Body of a slide's carriage, 500 a year. Datum: carriage centre, at guide-shaft height; X along the rail.

- Rail: top at +4.5 mm; half-width 18 mm, widening to 20 mm below −6.8 mm and to 22.5 mm below −8.2 mm. Its 6 mm guide shafts, centred at Y ±17, stand out to Y ±20.
- Four rollers, 22 mm across, inner rings 11 mm wide plus 2 mm spacers, centred at X ±28, Y ±30. Near pair: M5 axles. Far pair: 5 mm eccentric shanks with M5 lock nuts, set from above.
- Load plate at +20.5 mm: M5 at X ±11.25 and ±44.5, Y ±36.5.
- At each end a belt clamp, 32.4 mm wide, rising to +8.7 mm (lugs to +14), slides 3 mm and is locked by two M4 screws from above. A 35 × 4 mm plate closes it flush.
- Shaft felts, 8 mm thick, at X ±46.2.

Bumpers leave 435 mm for carriage and 330 mm travel. Load: 15 kg, up to 210 N along one roller's axle.

The travel fixes the length: 435 − 330 = 105 mm. The body is milled from 6061 plate and anodised, 90 mm wide and 28 mm high, with all four axle seats cut in one set-up so that the rollers stand parallel.

The tunnel clears the rail by 1 mm above and at each side. The roller wells are 25 mm across, 1.5 mm larger all round than the rollers, and leave a 2.5 mm outer wall.

Above each well 13 mm of metal remains. On the near side it holds 12 mm of M5 thread. On the far side a 13 mm counterbore, 7.5 mm deep, sinks the lock nut and leaves 5.5 mm to clamp on.

The load threads are 10 mm deep in 15 mm of metal, so they stay blind.

Open bays at both ends let the belt clamps slide in. Slots above them follow the 3 mm take-up, and their screw heads sit below the top. Shallow seats in the end faces take the closing plates flush.

CAD program (build123d, mm):

```python
"""Carriage. Z counts from its underside, 7.5 mm below the guide shafts' height."""

from build123d import *

PITCH = {3: 0.5, 4: 0.7, 5: 0.8}
CLEAR = {3: 3.4, 4: 4.5, 5: 5.5}
LEAD_IN = 0.5
EDGE = 0.3
BADGE_L, BADGE_W, BADGE_DEPTH = 26, 7, 0.6
CAR_L, CAR_W, CAR_H, CAR_R, CAR_EDGE = 105, 90, 28, 5, 0.5
BAND_W, BAND_DEPTH = 41, 1.5
FLUTE_Y, FLUTE_DEPTH = (12, 13.5, 15), 0.3
MOUNT_X, MOUNT_Y, MOUNT_THREAD = (11.25, 44.5), 36.5, 10
TUNNEL_W, TUNNEL_H = 42, 13
ROLLER_X, ROLLER_Y = 28, 30
WELL_D, WELL_H = 25, 15  # roller wells
NUT_BORE_D, NUT_BORE_DEPTH, AXLE_SINK = 13, 7.5, 1
SHANK_SEAT = 5  # H7
WIPER_X = 46.2
WIPER_SLOT_W, WIPER_SLOT_END, WIPER_SLOT_R = 8.6, 38, 3.2
HOLDER_SCREW_Y = 31.2
HOLDER_THREAD = 6
STOP_W, STOP_T, STOP_UNDER, STOP_H, STOP_R, STOP_PLAY = 35, 4, 12.8, 19, 1.3, 0.15
CREST_W, CREST_H = 19.4, 21.7
STOP_SCREW_Y, STOP_SCREW_H, STOP_THREAD = 7, 19, 7.5  # thread depth
TAKE_UP = 3  # at each end: together, one tooth and the belt's stretch
LOCK_X = 45
LOCK_Y = 13
LOCK_SLOT_W = 7.6
LOCK_SEAT = 23
TENSION_PLAY = 0.25
LUG_W = 6.4
LOCK_LUG_H = 19
TENSION_W = 2 * LOCK_Y + LUG_W
BAY_X, BAY_H, BAY_R, BAY_GROOVE_X = 22.5, 16.5, 3.4, 32.5
BAY_W, BAY_GROOVE_W = TENSION_W + 2 * TENSION_PLAY, LUG_W + 2 * TENSION_PLAY
BAY_GROOVES = ((-LOCK_Y, LOCK_LUG_H), (0, CREST_H + STOP_PLAY), (LOCK_Y, LOCK_LUG_H))
DOWN = (Align.CENTER, Align.CENTER, Align.MAX)
SIDES = (-1, 1)


def drilled(d, depth):
    """Depth of the core hole under a blind thread."""
    return depth + 3 * PITCH[d]


def blind(d, depth):
    """A flat-bottomed hole at the current locations."""
    Cylinder(d / 2, depth, align=DOWN, mode=Mode.SUBTRACT)


def tapped(d, depth):
    """A blind tapped hole at the current locations."""
    blind(d, depth)
    blind(d - PITCH[d], drilled(d, depth))


def lead_in(d, size=LEAD_IN):
    """The chamfered mouth of a bore at the current locations."""
    Cone(d / 2, d / 2 + size, size, align=DOWN, mode=Mode.SUBTRACT)


def outline(corners):
    """A face from corners (x, y) or (x, y, radius)."""
    points = [c[:2] for c in corners]
    if sum(a[0] * b[1] - a[1] * b[0] for a, b in zip(points, points[1:] + points[:1])) < 0:
        points.reverse()
    with BuildSketch() as sketch:
        Polygon(*points, align=None)
        for x, y, radius in (c for c in corners if len(c) == 3):
            fillet(sketch.vertices().sort_by_distance((x, y, 0))[0], radius)
    return sketch.sketch


def both_halves(half):
    """Corners of a symmetric outline from those of its right half."""
    return half + [(-c[0], *c[1:]) for c in reversed(half)]


def stop_section(play=0, under=STOP_UNDER, chin=()):
    """A stop plate seen from the carriage's end; with play, its seat."""
    side, crest = STOP_W / 2 + play, CREST_W / 2 + play
    return outline(both_halves([*chin, (side, under), (side, STOP_H + play, STOP_R + play), (crest, STOP_H + play, STOP_R - play),
                                (crest, CREST_H + play, STOP_R + play)]))


def carriage_end(s):
    """An end face of the carriage, y up from its underside."""
    return Plane((s * CAR_L / 2, 0, 0), x_dir=(0, s, 0), z_dir=(s, 0, 0))


floor = CAR_H - BAND_DEPTH
stop_seats = [carriage_end(s) * stop_section(STOP_PLAY) for s in SIDES]
band = Plane.YZ * outline(both_halves([(BAND_W / 2 - BAND_DEPTH, floor), (BAND_W / 2, CAR_H)]))
with BuildPart() as carriage:
    with BuildSketch():
        RectangleRounded(CAR_L, CAR_W, CAR_R)
    extrude(amount=CAR_H)
    chamfer(carriage.edges().filter_by(Plane.XY), CAR_EDGE)

    # Top: sunk band with flutes and badge recess, load holes
    extrude(band, CAR_L, both=True, mode=Mode.SUBTRACT)
    with BuildSketch(Plane.YZ), Locations(*[(s * y, floor) for s in SIDES for y in FLUTE_Y]):
        RegularPolygon(FLUTE_DEPTH, 4)
    extrude(amount=CAR_L, both=True, mode=Mode.SUBTRACT)
    with BuildSketch(Plane.XY.offset(floor)):
        SlotOverall(BADGE_L, BADGE_W)
    extrude(amount=-BADGE_DEPTH, mode=Mode.SUBTRACT)
    for x in MOUNT_X:
        with Locations((0, 0, CAR_H)), GridLocations(2 * x, 2 * MOUNT_Y, 2, 2):
            tapped(5, MOUNT_THREAD)

    # Underside: rail tunnel, roller wells, wiper slots and tensioner bays
    with BuildSketch():
        Rectangle(CAR_L, TUNNEL_W)
        Rectangle(2 * ROLLER_X + WELL_D, 2 * ROLLER_Y)
        with GridLocations(0, 2 * ROLLER_Y, 1, 2):
            SlotCenterToCenter(2 * ROLLER_X, WELL_D)
        with GridLocations(2 * WIPER_X, 0, 2, 1):
            RectangleRounded(WIPER_SLOT_W, 2 * WIPER_SLOT_END, WIPER_SLOT_R)
    extrude(amount=TUNNEL_H, mode=Mode.SUBTRACT)
    with BuildSketch(), GridLocations(2 * ROLLER_X, 2 * ROLLER_Y, 2, 2):
        Circle(WELL_D / 2)
    extrude(amount=WELL_H, mode=Mode.SUBTRACT)
    with BuildSketch(), GridLocations(CAR_L, 0, 2, 1):
        RectangleRounded(CAR_L - 2 * BAY_X, BAY_W, BAY_R)
    extrude(amount=BAY_H, mode=Mode.SUBTRACT)
    for y, height in BAY_GROOVES:
        with BuildSketch(), Locations((0, y)), GridLocations(CAR_L, 0, 2, 1):
            SlotOverall(CAR_L - 2 * BAY_GROOVE_X, BAY_GROOVE_W)
        extrude(amount=height, mode=Mode.SUBTRACT)
    with Locations(-Plane.XY.offset(TUNNEL_H)), GridLocations(2 * WIPER_X, 2 * HOLDER_SCREW_Y, 2, 2):
        tapped(3, HOLDER_THREAD)

    # Fixed axles on the near side, eccentric axles on the far side
    with Locations((0, -ROLLER_Y, CAR_H)), GridLocations(2 * ROLLER_X, 0, 2, 1):
        CounterSinkHole(5 / 2, 5 / 2 + AXLE_SINK, counter_sink_angle=90)
    with Locations((0, ROLLER_Y, CAR_H)), GridLocations(2 * ROLLER_X, 0, 2, 1):
        CounterBoreHole(SHANK_SEAT / 2, NUT_BORE_D / 2, NUT_BORE_DEPTH)
    with Locations(Location((0, ROLLER_Y, WELL_H), (180, 0, 0))), GridLocations(2 * ROLLER_X, 0, 2, 1):
        lead_in(SHANK_SEAT, EDGE)

    # Slots for the tensioners' lock screws, seats and threads for the stop plates
    for width, z in ((LOCK_SLOT_W, LOCK_SEAT), (CLEAR[4], LOCK_LUG_H)):
        with BuildSketch(Plane.XY.offset(z)), GridLocations(2 * LOCK_X - TAKE_UP, 2 * LOCK_Y, 2, 2):
            SlotCenterToCenter(TAKE_UP, width)
        extrude(amount=CAR_H, mode=Mode.SUBTRACT)
    for s, seat in zip(SIDES, stop_seats):
        extrude(seat, STOP_T, dir=(-s, 0, 0), mode=Mode.SUBTRACT)
        with Locations(carriage_end(s)), Locations((0, STOP_SCREW_H, -STOP_T)), GridLocations(2 * STOP_SCREW_Y, 0, 2, 1):
            tapped(3, STOP_THREAD)

result = carriage.part
```
